The encoder of a servo motor rides on the end of the motor's shaft, on its own bearings. Its body must not turn with the shaft, yet must be free to follow it: the shaft's end can run 0.05 mm off centre, at up to 4500 rpm, for the motor's whole life, and it moves a little lengthwise as it warms up.

Your piece ties the body to the motor. Datum: the shaft's axis, in the plane of the encoder's front face. The body has two M2.5 threads at (±13.25, 0). The motor has two M2.5 threads at (0, ±30). A hub with a circlip, 18.1 mm across, turns in the middle. The recess is 68 mm across.

At assembly the encoder must be turned up to 5° either way and then locked. Twist stiffness matters, since any give is an angle error. It reaches 95 °C. Quantity: 12,000 a year.

Stiff in twist but soft in every other direction suggests a flat spring with two pairs of slim struts, stamped from 0.3 mm hard 301 stainless strip.

The inner pair runs along y, 17.9 mm either side of the axis, and bends when the encoder moves along x. The outer pair runs along x at 26.9 mm and gives way along y. Twist only pulls and pushes the struts lengthwise, where they are stiff. The thin sheet flexes for lengthwise movement.

Each strut is 0.8 mm wide and free for 10 mm either side of its middle joint. At 0.05 mm it is bent to 3 × 190,000 × 0.8 × 0.05 / 10² = 228 MPa, which hard strip should bear without end. With 5 mm free it would be four times that, and would crack.

The 19.5 mm hole clears the circlip by 0.7 mm. The outer screws pass curved slots that allow 5° each way. The spring is 66.5 mm across, inside the recess.

The model, in CadQuery:

```python
"""Spring mount. A flat coupling of two pairs of struts. Twist only pulls and pushes them; they are long and slim, and bend
to let the encoder follow the shaft's end and its run-out. Its slots trim the commutation."""

import math

import cadquery as cq

CLEAR = {2: 2.4, 2.5: 2.9, 3: 3.4, 4: 4.5, 5: 5.5}  # ISO 273 medium
SMALL_SCREW = 2.5
MOUNT_T = 0.3
MOUNT_RING, MOUNT_HOLE, MOUNT_FRAME, MOUNT_LINK, MOUNT_EAR, MOUNT_OD = 33, 19.5, 51, 6, 12, 66.5
STRUT_W, INNER_STRUT_L, OUTER_STRUT_L, STRUT_ROOT, SLIT = 0.8, 26, 32, 2.5, 1
MOUNT_SCREW_R = 30
MOUNT_SWING = 10
BODY_SCREW_R = 13.25


def plate_rect(width, height):
    return cq.Workplane("XY").rect(width, height).extrude(MOUNT_T)


def disc(radius):
    return cq.Workplane("XY").circle(radius).extrude(MOUNT_T)


def polar(radius, angle):
    return radius * math.cos(math.radians(angle)), radius * math.sin(math.radians(angle))


inner_strut, outer_strut = MOUNT_RING / 2 + SLIT + STRUT_W / 2, MOUNT_FRAME / 2 + SLIT + STRUT_W / 2

plate = (
    plate_rect(MOUNT_FRAME, MOUNT_FRAME)
    .union(plate_rect(OUTER_STRUT_L + 2 * STRUT_ROOT, 2 * outer_strut + STRUT_W))
    .union(plate_rect(MOUNT_EAR, 2 * MOUNT_OD))  # overlong, the disc trims the ears
    .intersect(disc(MOUNT_OD / 2))
    .edges("|Z")
    .fillet(STRUT_W)
)

link = plate_rect(MOUNT_FRAME, MOUNT_LINK)
windows = (
    disc(MOUNT_RING / 2 + SLIT)
    .cut(link)
    .union(plate_rect(2 * inner_strut - STRUT_W, INNER_STRUT_L).cut(link))
    .cut(disc(MOUNT_RING / 2))
    .edges("|Z")
    .fillet(SLIT / 2)
)

inner_slit = inner_strut + (STRUT_W + SLIT) / 2
outer_slit = outer_strut - (STRUT_W + SLIT) / 2
mount = (
    plate.cut(windows)
    .faces(">Z")
    .workplane(origin=(0, 0, 0))
    .hole(MOUNT_HOLE)
    .pushPoints([(inner_slit, 0), (-inner_slit, 0)])
    .slot2D(INNER_STRUT_L, SLIT, 90)
    .cutThruAll()
    .pushPoints([(0, outer_slit), (0, -outer_slit)])
    .slot2D(OUTER_STRUT_L, SLIT)
    .cutThruAll()
    .pushPoints([(BODY_SCREW_R, 0), (-BODY_SCREW_R, 0)])
    .hole(CLEAR[SMALL_SCREW])
)

slot_in = MOUNT_SCREW_R - CLEAR[SMALL_SCREW] / 2
slot_out = MOUNT_SCREW_R + CLEAR[SMALL_SCREW] / 2
for middle in (90, 270):
    start, end = middle - MOUNT_SWING / 2, middle + MOUNT_SWING / 2
    swing = (
        cq.Workplane("XY")
        .moveTo(*polar(slot_in, start))
        .threePointArc(polar(slot_in, middle), polar(slot_in, end))
        .tangentArcPoint(polar(slot_out, end), relative=False)
        .threePointArc(polar(slot_out, middle), polar(slot_out, start))
        .tangentArcPoint(polar(slot_in, start), relative=False)
        .close()
        .extrude(MOUNT_T)
    )
    mount = mount.cut(swing)

result = mount
```
